- Purpose: the sprung frame under a drone's stabilised camera. It hangs on four rubber dampers and carries the camera's socket.
- Datum: pan axis, z = 0 at roof level, in mm.
- Socket: flat underside at z = 27.5, 42 across, with M2.5 threads at radius 14, on the x and y axes. Screws come from below.
- A cable with a plug 9 wide passes up the middle.
- Dampers: on the four diagonals at radius 76, z = 32. Necks are 7 across and 3 long, leaning 25° inward as they rise.
- Fixed stop pins end at z = 33.1 on the diagonals, at radius 58.6. Leave 3 to 4 mm below them.
- Load: 0.9 kg at 2 g. Two dampers may take it all, 9 N each.
- Rain, vibration; 5,000 a year.

Four leaning eyes and a flat socket seat have to keep their places relative to each other, so I cast them as one piece in A380. Metal enters under the ring, where the mark is hidden. Eyes and screw holes are drilled in a jig, then the part is painted.

The ring is about 44 mm across and 4.5 mm thick, wide enough to back the whole socket. Its 17 mm opening passes the plug. The balls at the arms' roots are trimmed level with the seat, at z = 27.5, so that the socket lies flat. Whole balls stand 0.4 mm above the seat and reach in to radius 20.8, where the socket's edge, at radius 21, rides on them about 0.08 mm up.

Each arm is a 4.4 mm round bar. With 9 N at the eye and 51 mm of lever to the end of the thickened root, it sees 0.46 N m, or 55 MPa; A380 yields near 160. The bars rise gently to the eyes and stay 3.4 mm below the stop pins. The eyes are 16 mm across and 3 mm thick, so the damper necks button in without play.

The part in FreeCAD (millimetres):

```python
"""Spider."""

import FreeCAD as App
import Part
from FreeCAD import Vector

ROD = 4.4
DAMPER_R = 76
DAMPER_Z = 32
DAMPER_LEAN = 25
EYE_T = 3
EYE_NODE = 9
DAMPER_NECK = 7
SPIDER_Z, SPIDER_T, SOCKET_SCREWS = 26, 3, [(14, 0), (0, 14), (-14, 0), (0, -14)]


def turned(profile, on=App.Placement()):
    """Revolve a profile of (radius, height) about the plane's normal."""
    points = [Vector(r, 0, z) for r, z in profile]
    face = Part.Face(Part.makePolygon(points + points[:1]))
    return face.revolve(Vector(0, 0, 0), Vector(0, 0, 1), 360).transformed(on.toMatrix())


DAMPERS = [
    App.Placement(Vector(0, 0, 0), App.Rotation(Vector(0, 0, 1), turn))
    * App.Placement(Vector(DAMPER_R, 0, DAMPER_Z), App.Rotation(Vector(0, 1, 0), -DAMPER_LEAN))
    for turn in (-45, -135, 45, 135)
]  # on the mount


def rods(lines):
    """Round bars with a ball at each node."""
    shapes = []
    for start, end in lines:
        way = end - start
        length = way.Length
        way.normalize()
        shapes += [Part.makeSphere(ROD / 2 + 1, node) for node in (start, end)]
        shapes.append(Part.makeCylinder(ROD / 2, length - 2, start + way, way))
    return shapes


def damper_eye(seat):
    neck = DAMPER_NECK / 2
    return turned([(neck, -EYE_T / 2), (7, -EYE_T / 2), (8, 0), (7, EYE_T / 2), (neck, EYE_T / 2)], seat)


SPIDER_SEAM = SPIDER_Z - 1.3
KNEES = [seat.multVec(Vector(-EYE_NODE, 0, 0)) for seat in DAMPERS]
SPIDER_BARS = [(Vector(knee.x * 0.33, knee.y * 0.33, SPIDER_SEAM), knee) for knee in KNEES]

spider = turned([
    (9, SPIDER_Z - SPIDER_T),
    (22, SPIDER_Z - SPIDER_T),
    (22.3, SPIDER_SEAM),
    (22, SPIDER_Z + SPIDER_T / 2),
    (9, SPIDER_Z + SPIDER_T / 2),
    (8.6, SPIDER_SEAM),
])
spider = spider.fuse(rods(SPIDER_BARS))
spider = spider.cut(Part.makeCylinder(25, SPIDER_T / 2, Vector(0, 0, SPIDER_Z + SPIDER_T / 2)))  # trims the balls at the arms' roots level with the socket's seat
spider = spider.fuse([damper_eye(seat) for seat in DAMPERS])
spider = spider.cut([Part.makeCylinder(2.7 / 2, 2 * SPIDER_T, Vector(x, y, SPIDER_Z - SPIDER_T)) for x, y in SOCKET_SCREWS])

result = spider.removeSplitter()
Part.show(result)
```
